- The right ear of a toy dog, hanging beside the head. A child will lift the toy by it.
- Datum: the head's middle plane (y = 0) and its front-to-rear parting (x = 0, forward positive); z is up from the head's centre.
- Skull: a slot in its side, 3.0 mm front to back and 7.8 mm high, centred at x = -16, z = 18.5. The skin there lies about 31 mm from the middle plane.
- Fixing inside: a boss with its face at x = -17.4 takes one 2.3 mm screw, driven from the front, 22.5 mm from the middle plane.
- Load: 70 N straight outward for 10 s, with no tearing and no sharp stump.
- The ear should look full, yet add little weight to the head.
- Yearly need: 100,000.

A stiff ear would snap at its root when the toy is lifted by it. This one is moulded in TPU of 95 Shore A, so it bends until it lines up with the pull and loads its root in plain tension.

The ear is a curved shell with a 1.8 mm wall, hollow toward the skull. It looks thick but stays light. Its rear edge lies closer to the head than its front edge.

A flat tongue, 2.7 x 7.6 mm, grows from the hollow side and passes through the skull's slot to the boss. At the 2.6 mm screw hole, (7.6 - 2.6) x 2.7 = 13.5 mm² are left, so 70 N gives 5.2 MPa, low for this material. The tongue runs 4 mm past the hole's centre, which keeps the screw from tearing out at the end.

The hole lies across the mould's opening direction, so one slide forms it.

CAD program (build123d, mm):

```python
"""Right ear, in its own frame: x runs down, y forward, z outward from the head's middle plane.

The brief's origin lies at (34.3, 65.5, 0) here, and the brief's x points 17 degrees below forward.
"""

import math
from bisect import bisect
from functools import cache
from itertools import accumulate
from build123d import *

HEAD_AT = (65.5, 80)  # the middle of the head's seam in the toy's frame: x forward, z up
HEAD_TILT = 17  # the head's own x, square to its seam, points down by this
WALL = 1.8  # legs and ears
DRAFT = 1.5
EAR_TOP = 114.3  # height in the toy's frame; an ear's own x runs down from here, its y forward, its z outward
EAR = dict(rows=[(0, 29, 68.5, 30, 50.5, 2.3, 40), (28, 29, 66, 30, 50, 2.3, 40), (36, 30, 60, 30, 49, 2.3, 40), (43, 31, 56.5, 30, 48, 2.3, 40), (62.5, 31.5, 56, 30, 47, 2.3, 40)],
           start=19, end=14, count=34, bend=[(-1, -10.8), (10, -6.4), (22, -2.3), (40, 3), (64, 7)])
EAR_SHEAR = Matrix([[1, 0, 0, 0], [0, 1, 0, 0], [0, 0.22, 1, -10.5], [0, 0, 0, 1]])  # the rear edge lies closer to the skull than the front edge


def section(x, y0, y1, z0, z1, n, mid, slope, side):
    """The outline across X at x: y0 to y1 wide at height mid, z0 to z1 high. Both halves lean in from mid by slope, the draft."""
    y, half, edges = (y0 + y1) / 2, (y1 - y0) / 2, []
    for high, power in zip((z1 - mid, z0 - mid), n):
        lean = min(slope * abs(high), 0.6 * half)
        turns = [k * math.pi / 200 for k in range(201)]
        rise = [abs(math.sin(t)) ** (2 / power) if 0 < k < 200 else 0 for k, t in enumerate(turns)]
        fine = [(x, y + (half - lean * r) * math.copysign(abs(math.cos(t)) ** (2 / power), math.cos(t)), mid + high * r) for t, r in zip(turns, rise)]
        run = [0, *accumulate(math.dist(a, b) for a, b in zip(fine, fine[1:]))]
        spots = [(bisect(run, s := run[-1] * k / 12) - 1, s) for k in range(1, 12)]
        points = [fine[0], *(Vector(fine[i]) + (Vector(fine[i + 1]) - Vector(fine[i])) * ((s - run[i]) / (run[i + 1] - run[i])) for i, s in spots), fine[-1]]
        ways = [Vector(0, -lean, way * high).normalized() * (run[-1] / 12) for way in (1, -1)]
        edges.append(Edge.make_spline(points, ways, parameters=list(range(13)), scale=False))
    return Wire([edges[side < 0], Edge.make_line((x, y0, mid), (x, y1, mid))] if side else edges)


def dome(row, depth, share=1, power=2):
    """Rows that close an end over depth, along that share of a superellipse's width."""
    def fall(f):
        return 1 - (1 - f**power) ** (1 / power)

    x, y0, y1, z0, z1, n, mid = row
    y = (y0 + y1) / 2
    return [(x + depth * fall(f * share) / fall(share), y + (y0 - y) * f, y + (y1 - y) * f, mid + (z0 - mid) * f, mid + (z1 - mid) * f, n, mid)
            for f in (0.06, 0.12, 0.2, 0.3, 0.4, 0.5, 0.6, 0.7, 0.8, 0.87, 0.93, 0.97, 0.99, 1)]


def fair(table, steps, s):
    """The row at run s on curves that pass through the rows of table and never overshoot them."""
    rates = [[(v - u) / h for u, v in zip(a, b)] for a, b, h in zip(table, table[1:], steps)]
    slopes = [rates[0], *([2 * p * q / (p + q) if p * q > 0 else 0 for p, q in zip(a, b)] for a, b in zip(rates, rates[1:])), rates[-1]]
    k = 0
    while k < len(steps) - 1 and s > steps[k]:
        s, k = s - steps[k], k + 1
    t, h = s / steps[k], steps[k]
    return [(1 + 2 * t) * (1 - t) ** 2 * a + t * (1 - t) ** 2 * h * p + t * t * (3 - 2 * t) * b + t * t * (t - 1) * h * q for a, b, p, q in zip(table[k], table[k + 1], slopes[k], slopes[k + 1])]


def along(table, x):
    """The faired row of a table at x, its first column."""
    return fair(table, [b[0] - a[0] for a, b in zip(table, table[1:])], x - table[0][0])


def laid(form, wall=0.0):
    """A form's rows at even steps, wall inside its skin. start and end are the depths of domed ends; the room inside runs 1 past an open end."""
    rows = [(*r[:5], r[5] if isinstance(r[5], tuple) else (r[5], r[5]), r[6]) for r in form["rows"]]
    near = [(rows[max(k - 1, 0)], rows[min(k + 1, len(rows) - 1)]) for k in range(len(rows))]
    steep = [[1 if k == 0 and "start" in form or k == len(rows) - 1 and "end" in form else math.hypot(1, (b[i] - a[i]) / (b[0] - a[0])) for i in range(5)] for k, (a, b) in enumerate(near)]
    rows = [(r[0], *(r[i] + wall * s[i] * (1 if i % 2 else -1) for i in range(1, 5)), *r[5:]) for r, s in zip(rows, steep)]
    for way, depth in ((1, form.get("start")), (-1, form.get("end"))):
        first, *rest = rows[::way]
        first = (first[0] + way * (wall if depth else -bool(wall)), *first[1:])
        rows = ((dome(first, way * (depth - wall), *form.get("cap", ())) if depth else [first]) + rest)[::way]
    table = [(*r[:5], *r[5], r[6]) for r in rows]
    steps = [math.hypot(b[0] - a[0], max(abs(v - u) for u, v in zip(a[1:5], b[1:5]))) for a, b in zip(table, table[1:])]
    table = [fair(table, steps, sum(steps) * i / (form["count"] - 1)) for i in range(form["count"])]
    lifts = [along(form["bend"], r[0])[1] if "bend" in form else 0 for r in table]
    return [(*r[:3], r[3] + up, r[4] + up, (r[5], r[6]), r[7] + up) for r, up in zip(table, lifts)]


def body(form, wall=0.0, side=0):
    """A smooth solid through a form's rows, or with wall the room inside it. side 1 or -1 gives what lies above or below the widest line; a room then reaches 1 past it."""
    rows = [(*r[:6], r[6] - side * bool(wall)) for r in laid(form, wall)]
    near = [(rows[max(k - 1, 0)], rows[min(k + 1, len(rows) - 1)]) for k in range(len(rows))]
    steep = [min(math.hypot(1, max(abs(b[1] - a[1]), abs(b[2] - a[2])) / (b[0] - a[0])), 4) for a, b in near]
    return Solid.make_loft([section(*r, math.tan(math.radians(form.get("draft", DRAFT))) * s, side) for r, s in zip(rows, steep)])


def leg_place(x, lean):
    """A frame on the toy's right side, at x: its own x runs down and leans forward by lean, y runs forward, z outward. The ear's stands upright."""
    return Location(Plane((x, 0, 0), x_dir=(math.sin(math.radians(lean)), 0, -math.cos(math.radians(lean))), z_dir=(0, -1, 0)))


HEAD = Pos(HEAD_AT[0], 0, HEAD_AT[1]) * Rot(0, HEAD_TILT, 0)
EARS = Pos(0, 0, EAR_TOP) * leg_place(0, 0)
CLEAR_D = 2.6
PIN_DRAFT = 0.6
ALONG_X = Plane.YZ.location  # turns a feature that is built along z so that it runs along x
ACROSS = Plane.XZ.location  # turns it so that it runs along -y


def rod(x, y, z0, z1, d):
    return Solid.make_cylinder(d / 2, abs(z1 - z0), Plane((x, y, min(z0, z1))))


def rib(x0, x1, y0, y1, z0, z1, draft=PIN_DRAFT, radius=0.0):
    """A block of that size at z0, which widens toward z1; radius rounds its upright corners."""
    with BuildPart() as piece:
        for z, grow in ((z0, 0), (z1, abs(z1 - z0) * math.tan(math.radians(draft)))):
            with BuildSketch(Plane(((x0 + x1) / 2, (y0 + y1) / 2, z))):
                size = abs(x1 - x0) + 2 * grow, abs(y1 - y0) + 2 * grow
                RectangleRounded(*size, radius + grow) if radius else Rectangle(*size)
        loft(ruled=True)
    return piece.part


TONGUE_X, TONGUE_Z, TONGUE_T, TONGUE_W, EAR_SCREW_Y = -16, 18.5, 2.8, 7.6, 22.5  # each ear's tongue, screwed inside the skull


def ear_body(wall=0.0):
    return body(EAR, wall, 1).transform_geometry(EAR_SHEAR)


def ear_tongue_place():
    """The head's frame as the right ear sees it."""
    return EARS.inverse() * HEAD


@cache
def make_right_ear():
    tongue = ear_tongue_place() * ACROSS * rib(TONGUE_X - TONGUE_T / 2 + 0.05, TONGUE_X + TONGUE_T / 2 - 0.05, TONGUE_Z - TONGUE_W / 2, TONGUE_Z + TONGUE_W / 2, EAR_SCREW_Y - 4, 60)
    with BuildPart() as ear:
        add(ear_body())
        add(ear_body(WALL), mode=Mode.SUBTRACT)
        add(tongue - (tongue - ear_body(WALL / 2)).solids().sort_by(Axis.Z)[-1])
        add(ear_tongue_place() * ALONG_X * rod(-EAR_SCREW_Y, TONGUE_Z, TONGUE_X - 3, TONGUE_X + 3, CLEAR_D), mode=Mode.SUBTRACT)
    return ear.part


result = make_right_ear()
```
